Fifteen small rollers, set at 45 degrees round the rim, are all of a mecanum wheel that meets the floor. Design their soft running surface.

- The wheel is 152 mm across and should roll as a true circle. The rollers' axes lie 66.5 mm from its centre.
- Each roller has a nylon core, 10 mm across in the middle and 9.6 mm at the ends, 38.8 mm long. Its ends run against metal tabs 39.6 mm apart, which the soft part must not rub.
- One roller may carry 100 N, with 60 N along or across it.
- Floors are dry and indoors. It must grip, leave no hard edge on the floor and never creep along its core.
- 12,000 a year, so tooling is allowed.

At 12,000 a year the tread is moulded, and moulded straight onto the nylon core. A pushed-on sleeve could creep under side load; an overmoulded one, in a TPE grade made to bond to PA6, is joined along its whole length. TPE gives the grip and runs in an ordinary injection mould.

The middle diameter follows from the wheel: 2 × (76 - 66.5) = 19 mm. A plain cylinder at 45 degrees would stand out of the wheel's circle at its ends, so the surface is a barrel with a crown radius of 142.5 mm. It falls 1.3 mm, to about 16.5 mm across at the ends.

It is 38 mm long, so 0.4 mm of core stands out at each end and takes the thrust on the tabs. The rubber is 4.5 mm thick in the middle and about 3.4 mm at the ends, where a 0.8 mm radius removes the hard edge.

The part in FreeCAD (millimetres):

```python
"""Roller tread."""

import math
import FreeCAD as App
import Part
from FreeCAD import Vector

WHEEL_D = 152
ROLLER_D = 19
ROLLER_L = 38
ROLLER_R = (WHEEL_D - ROLLER_D) / 2
CORE_D, CORE_BORE, CORE_L = 10, 4.2, 38.8


def turned(*points):
    """Half the section of a round piece, from (radius, z) points."""
    corners = [Vector(r, 0, z) for r, z in points]
    return Part.Face(Part.makePolygon(corners + corners[:1]))


def make_roller_core():
    """Runs on the axle; its ends stand out of the tread and take the thrust."""
    end = CORE_D / 2 - CORE_L / 2 * math.tan(math.radians(0.6))
    half = turned((CORE_BORE / 2, -CORE_L / 2), (end, -CORE_L / 2), (CORE_D / 2, 0), (end, CORE_L / 2), (CORE_BORE / 2, CORE_L / 2))
    return half.revolve(Vector(0, 0, 0), Vector(0, 0, 1), 360)


def roller_barrel():
    """Its crown makes the wheel round as the rollers follow one another."""
    crown = 2 * ROLLER_R + ROLLER_D / 2
    crown_x = ROLLER_D / 2 - crown
    fillet = 0.8

    # centre of the corner fillet, tangent to the end face and to the crown
    z = ROLLER_L / 2 - fillet
    x = crown_x + math.sqrt((crown - fillet) ** 2 - z**2)
    angle = math.asin(z / (crown - fillet))
    middle = (angle + math.pi / 2) / 2

    def corner(side):
        """Fillet points on the crown, halfway and on the end face."""
        return (
            Vector(x + fillet * math.cos(angle), 0, side * (z + fillet * math.sin(angle))),
            Vector(x + fillet * math.cos(middle), 0, side * (z + fillet * math.sin(middle))),
            Vector(x, 0, side * ROLLER_L / 2),
        )

    low_crown, low_mid, low_end = corner(-1)
    top_crown, top_mid, top_end = corner(1)
    low_axis = Vector(0, 0, -ROLLER_L / 2)
    top_axis = Vector(0, 0, ROLLER_L / 2)
    half = Part.Wire([
        Part.LineSegment(low_axis, low_end).toShape(),
        Part.Arc(low_end, low_mid, low_crown).toShape(),
        Part.Arc(low_crown, Vector(ROLLER_D / 2, 0, 0), top_crown).toShape(),
        Part.Arc(top_crown, top_mid, top_end).toShape(),
        Part.LineSegment(top_end, top_axis).toShape(),
        Part.LineSegment(top_axis, low_axis).toShape(),
    ])
    return Part.Face(half).revolve(Vector(0, 0, 0), Vector(0, 0, 1), 360)


tread = roller_barrel().cut(make_roller_core())
tread = tread.cut(Part.makeCylinder(CORE_BORE / 2 + 1, CORE_L, Vector(0, 0, -CORE_L / 2)))

result = tread
Part.show(result)
```
